This is the fixed axle of a geared drive wheel: it bolts to an upright plate (82 H7 bore, six M6 screws on a 98 mm circle, which go 7 to 10 mm deep into the axle) and carries 4000 N at 41 mm outboard of the plate's face, the datum. Going outboard, it must offer a running face for a 90 mm seal at 11 to 19 mm, where the turning hub begins, and seats for a 64 mm ring gear at 19 to 30, an 80 mm bore bearing at 22 to 32 and a 26 mm guide bush at 37 to 42. Inside the axle a 51 mm carrier turns at 30 to 35, and its 21 mm boss reaches to 36.9. Three planets, 26 mm across, stand on 10 mm pins (1060 N each at peak) at 24 mm radius between 42 and 61.2, round a 26 mm sun and within the turning hub's teeth, 70.2 mm across their tips; beyond them an end piece with a 32 mm register carries a second bearing loaded with 1420 N, and inboard a motor adapter enters a 65 mm bore with four M4 screws on a 72 mm circle; 800 are needed a year.

One piece of C45, turned from bar, keeps seal, bearing and gear seats on one axis; they are ground in one holding and the seal land is hardened.

The second bearing lies beyond the planets, so the axle has to pass between them. Three milled pockets of 14.5 mm radius clear each planet by 1.5 mm and leave three posts, at least 12.6 mm wide and 20 mm deep. At worst each takes a third of 1420 N, and 530 x 24 / 27.5 = 460 N from the far end of a pin. Over half its 19.2 mm height that is 9 N m on 529 mm³, or 17 MPa. A 31.98 mm lip on the posts centres the end piece, and six M5 threads hold it.

The pin holes are 9.975 mm for a press fit, 5.4 mm deep, with a 6 mm vent behind. The flange is 110 x 9 mm, tapped M6 right through, and stops 2 mm short of the hub. A pilot of 81.96 mm, 2 mm long, centres the unit in the plate.

The part in build123d (millimetres):

```python
"""Inner spindle.

Stations (_AT) are measured outboard from the motor's mounting face, 13 mm inboard of the plate's face.
The solid stands on its inboard end, with +z outboard; the plate's face is at z = 2.
"""

import math
from build123d import *

SLIP, PILOT, PRESS, SEAT = 0.02, 0.04, 0.025, 0.01  # SEAT: the light press or push fit of a bearing
PITCH = {2.5: 0.45, 3: 0.5, 4: 0.7, 5: 0.8, 6: 1.0}
DRILL_POINT = 140
MAIN_BEARING = (80, 100, 10)
INPUT_WASHER = (8, 14, 0.5)
HUB_SEAL = (90, 110, 8)
STEP_D, ADAPTER_T = 82, 11
CHASSIS_PILOT_D = STEP_D - PILOT
FLANGE_AT = 13
FLANGE_D = 110
FLANGE_T = 9
CHASSIS_PCD, CHASSIS_SCREWS, CHASSIS_THREAD = 98, 6, 6
ADAPTER_PCD, ADAPTER_SCREWS, ADAPTER_THREAD, ADAPTER_SCREW_L, ADAPTER_SINK = 72, 4, 4, 12, 4.5
SPIGOT_D = 65
PLANETS = 3
MODULE_2 = 1
SUN_2 = 24
PLANET_2 = 24
WIDTH_2 = 18
ORBIT_2 = MODULE_2 * (SUN_2 + PLANET_2) / 2
END_PLAY = 0.1  # on each side of a planet
SIDE_ROOM = INPUT_WASHER[2] + END_PLAY
SUN_1_AT = 32
FIXED_RING_D, FIXED_RING_W = 64, 11
CARRIER_AT = SUN_1_AT + FIXED_RING_W
CARRIER_T = 5
WEB_AT, WEB_T, CARRIER_ROOM_D = CARRIER_AT + CARRIER_T + 0.5, 6.5, 56
FLOOR_AT = WEB_AT + WEB_T
GUIDE_D = 26
GUIDE_W = 5
GUIDE_AT = FLOOR_AT - GUIDE_W
PLANET_2_AT = FLOOR_AT + SIDE_ROOM
OUTER_AT = PLANET_2_AT + WIDTH_2 + SIDE_ROOM
POST_D, POCKET_D, SUN_ROOM_D = 68, 29, 28
POST_PILOT_D = 32
POST_PILOT_L = 3
POST_SCREW_R, POST_SCREW_SPREAD, POST_THREAD, POST_SCREW_L, POST_SINK = 27.5, 13, 5, 16, 5.5
PIN_2_D, PIN_2_L, VENT_D, SEAT_LEAD = 10, 30, 6, 0.4  # the vent lets the air out as a pin is pressed in
PIN_2_AT = (FLOOR_AT + OUTER_AT - PIN_2_L) / 2
INNER_MAIN_AT, OUTER_MAIN_AT = 35, OUTER_AT + 0.3
INNER_SHOULDER_D = 86
OUTER_T = OUTER_MAIN_AT + MAIN_BEARING[2] + 2 - OUTER_AT


def polar(r, angle):
    return r * math.cos(math.radians(angle)), r * math.sin(math.radians(angle))


def circle_of(pcd, count, start=0):
    return [polar(pcd / 2, start + 360 * k / count) for k in range(count)]


PLANET_ANGLES = [360 * k / PLANETS for k in range(PLANETS)]
POST_SCREWS = [polar(POST_SCREW_R, a + 180 / PLANETS + side * POST_SCREW_SPREAD) for a in PLANET_ANGLES for side in (-1, 1)]


def section(corners, datum=0):
    """The (radius, z) outline of a turned piece from its corners: (diameter, station) or (diameter, station, chamfer)."""
    points = [Vector(c[0] / 2, c[1] - datum) for c in corners]
    outline = []
    for k, (corner, here) in enumerate(zip(corners, points)):
        near = (points[k - 1], points[(k + 1) % len(points)])
        outline += [here + (p - here).normalized() * corner[2] for p in near] if len(corner) > 2 else [here]
    return [(round(p.X, 4), round(p.Y, 4)) for p in outline]


def upright(outline):
    with BuildSketch(Plane.XZ) as sketch:
        Polygon(*outline, align=None)
    return sketch.sketch


def tap_drill(thread):
    return round(thread - PITCH[thread], 2)


def drilled_depth(thread, depth):
    return abs(depth) + 2.5 * PITCH[thread]


def tapped(thread, depth, drilled=None):
    """A blind tapped hole from z = 0 to depth, up or down, with its drilled end."""
    way, core, end = math.copysign(1, depth), tap_drill(thread) / 2, drilled or drilled_depth(thread, depth)
    point = core / math.tan(math.radians(DRILL_POINT / 2))
    with BuildPart() as hole:
        revolve(upright([(0, 0), (thread / 2, 0), (thread / 2, depth), (core, depth), (core, way * end), (0, way * (end + point))]), Axis.Z)
    return hole.part


def stepped(*steps):
    """A hole from z = 0, up or down: each step is (diameter, the z at which it ends)."""
    outline, start = [(0, 0)], 0
    for d, end in steps:
        outline, start = outline + [(d / 2, start), (d / 2, end)], end
    with BuildPart() as hole:
        revolve(upright(outline + [(0, start)]), Axis.Z)
    return hole.part


def pin_seat(d, depth, through):
    """A bored seat with a lead-in, and a vent from its floor to z = through."""
    way = math.copysign(1, depth)
    with BuildPart() as hole:
        revolve(upright([(0, 0), (d / 2 + SEAT_LEAD, 0), (d / 2, way * SEAT_LEAD), (d / 2, depth), (VENT_D / 2, depth), (VENT_D / 2, through), (0, through)]), Axis.Z)
    return hole.part


def at_height(points, z):
    return [(x, y, z) for x, y in points]


LAND_END, SEAT_END = INNER_MAIN_AT - 3.5, INNER_MAIN_AT + MAIN_BEARING[2] + 1
JOURNAL_D, POST_PILOT_FIT_D, POST_PILOT_END = MAIN_BEARING[0] - SEAT, POST_PILOT_D - SLIP, OUTER_AT + POST_PILOT_L  # h6, g6
PIN_2_HOLE_D = PIN_2_D - PRESS
SPINDLE_SECTION = section([
    (SPIGOT_D, ADAPTER_T, 0.8), (CHASSIS_PILOT_D, ADAPTER_T, 0.3), (CHASSIS_PILOT_D, FLANGE_AT), (FLANGE_D, FLANGE_AT, 0.5), (FLANGE_D, FLANGE_AT + FLANGE_T, 0.5),
    (HUB_SEAL[0], FLANGE_AT + FLANGE_T), (HUB_SEAL[0], LAND_END), (INNER_SHOULDER_D, INNER_MAIN_AT), (JOURNAL_D, INNER_MAIN_AT), (JOURNAL_D, SEAT_END),
    (MAIN_BEARING[0] - 1, SEAT_END + 1.5), (MAIN_BEARING[0] - 1, FLOOR_AT, 0.8), (POST_D, FLOOR_AT), (POST_D, OUTER_AT, 0.5),
    (POST_PILOT_FIT_D, OUTER_AT), (POST_PILOT_FIT_D, POST_PILOT_END, 0.6), (SUN_ROOM_D, POST_PILOT_END, 0.4), (SUN_ROOM_D, FLOOR_AT),
    (GUIDE_D, FLOOR_AT, 0.4), (GUIDE_D, GUIDE_AT), (GUIDE_D - 2.5, GUIDE_AT), (GUIDE_D - 2.5, WEB_AT),
    (CARRIER_ROOM_D, WEB_AT), (CARRIER_ROOM_D, CARRIER_AT), (FIXED_RING_D, CARRIER_AT), (FIXED_RING_D, SUN_1_AT), (SPIGOT_D, SUN_1_AT - 1.5)], ADAPTER_T)
POST_TAP, ADAPTER_TAP = POST_SCREW_L - OUTER_T + POST_SINK + 2, ADAPTER_SCREW_L - ADAPTER_T + ADAPTER_SINK + 2

floor, top = FLOOR_AT - ADAPTER_T, OUTER_AT - ADAPTER_T
with BuildPart() as spindle:
    revolve(upright(SPINDLE_SECTION), Axis.Z)
    with BuildSketch(Plane.XY.offset(floor)):  # a pocket for each planet leaves three posts
        with PolarLocations(ORBIT_2 + POCKET_D / 2, PLANETS):
            SlotCenterToCenter(POCKET_D, POCKET_D)
    extrude(amount=POST_PILOT_END - FLOOR_AT, mode=Mode.SUBTRACT)
    with Locations(*at_height(circle_of(2 * ORBIT_2, PLANETS), floor)):
        add(pin_seat(PIN_2_HOLE_D, PIN_2_AT - FLOOR_AT, -WEB_T), mode=Mode.SUBTRACT)
    with Locations(*at_height(POST_SCREWS, top)):
        add(tapped(POST_THREAD, -POST_TAP), mode=Mode.SUBTRACT)
    with Locations(*circle_of(ADAPTER_PCD, ADAPTER_SCREWS)):
        add(tapped(ADAPTER_THREAD, ADAPTER_TAP), mode=Mode.SUBTRACT)
    with Locations(*at_height(circle_of(CHASSIS_PCD, CHASSIS_SCREWS), FLANGE_AT - ADAPTER_T)):
        add(stepped((CHASSIS_THREAD, FLANGE_T)), mode=Mode.SUBTRACT)

result = spindle.part
```
